Water can enter a solar cable plug along the cable's jacket and round the outside of whatever seals it. This part shuts both ways, and it alone grips the jacket. Sizes are in mm, rearward from the floor of its seat in the housing.

- Seat: 10.7 diameter, 2.0 deep; the floor has a 7.8 hole.
- A rigid ring is pressed down to 2.0 and stays there. Six notches, 1.4 wide and 0.8 deep, run across its front face from bore to outside. Its bore is 10.0, narrowing to 9.8 at the fingertips, and its fingers run back to 11.9, where they are bent inward by up to 1.8.
- Jacket: 5.0 to 7.0, pushed through from the rear, behind a contact 6.0 across.
- The jacket must hold 80 N.
- IP67, -40 to +85 °C, outdoors.
- It springs back when the fingers open.
- 2,000,000 a year.

Silicone stays elastic over the whole range from -40 to +85 °C, and it can be compression moulded at this volume.

A collar lies in the seat and a sleeve under the fingers. The collar is 2.4 mm long in a 2.0 mm space, so the ring squeezes its rim by 0.4 mm, or 17 %, and no more. With its bore of 10.0 mm the ring bears only on the collar's outer 0.35 mm; further in, the rubber can give rearward and is squeezed less. The same goes for the rim at the ring's six notches, which together take up 8.4 mm, about a quarter of the way round. Whether the collar keeps water out to IP67 is to be tested. A bead round it stands 0.3 mm proud of the seat's wall as a second line.

The sleeve's bore is 7.0 mm, widening slightly to the front, with a 0.3 mm lead at the rear where the cable enters. The thickest jacket just fills it. On a 5.0 mm jacket the bent fingertips leave about 0.6 mm for a wall of 1.4 mm, so the rubber is pressed hard where it has to grip. Whether that holds 80 N is to be tested.

The mould parts at the collar's face, which keeps flash off the bore and the bead.

The model, in build123d:

```python
"""Cable seal. Its collar's face is at x = 0 and rearward is -X; the bead presses into the housing's seat, and the seated claw, which is the rigid ring with its fingers, squeezes the collar's rim against the seat's floor.

CLAW_X and SEAT_X are places along the whole connector; only the distance between them, the seat's depth, counts here."""

from math import radians, tan
from build123d import *

LEAST_DRAFT = 0.5
BORE_TAPER = tan(radians(LEAST_DRAFT))
CLAW_X = -32.5
SEAT_X = -30.5
SEAT_R = 5.35
SEAL_BORE_R, SEAL_R, SEAL_BEAD, SEAL_LEAD, COLLAR_SQUEEZE = 3.5, 5, 0.3, 0.3, 0.4
CLAW_L = 9.9
SEAL_COLLAR = SEAT_X - CLAW_X + COLLAR_SQUEEZE
SEAL_L = SEAL_COLLAR + CLAW_L


def turned(*points):
    """The solid of revolution about X of an outline of (x, radius)."""
    with BuildPart() as solid:
        with BuildSketch(Plane.XZ):
            Polygon(*points, align=None)
        revolve(axis=Axis.X)
    return solid.part


def make_seal_bore():
    return turned((0, 0), (0, SEAL_BORE_R + SEAL_L * BORE_TAPER), (SEAL_LEAD - SEAL_L, SEAL_BORE_R), (-SEAL_L, SEAL_BORE_R + SEAL_LEAD), (-SEAL_L, 0))


with BuildPart() as seal:
    add(turned((0, 0), (0, SEAT_R - 0.2), *[(-SEAL_COLLAR * share, SEAT_R + SEAL_BEAD) for share in (0.4, 0.7)], (-SEAL_COLLAR, SEAT_R),
               (-SEAL_COLLAR, SEAL_R), (-SEAL_L, SEAL_R - CLAW_L * BORE_TAPER), (-SEAL_L, 0)))
    add(make_seal_bore(), mode=Mode.SUBTRACT)

result = seal.part
```
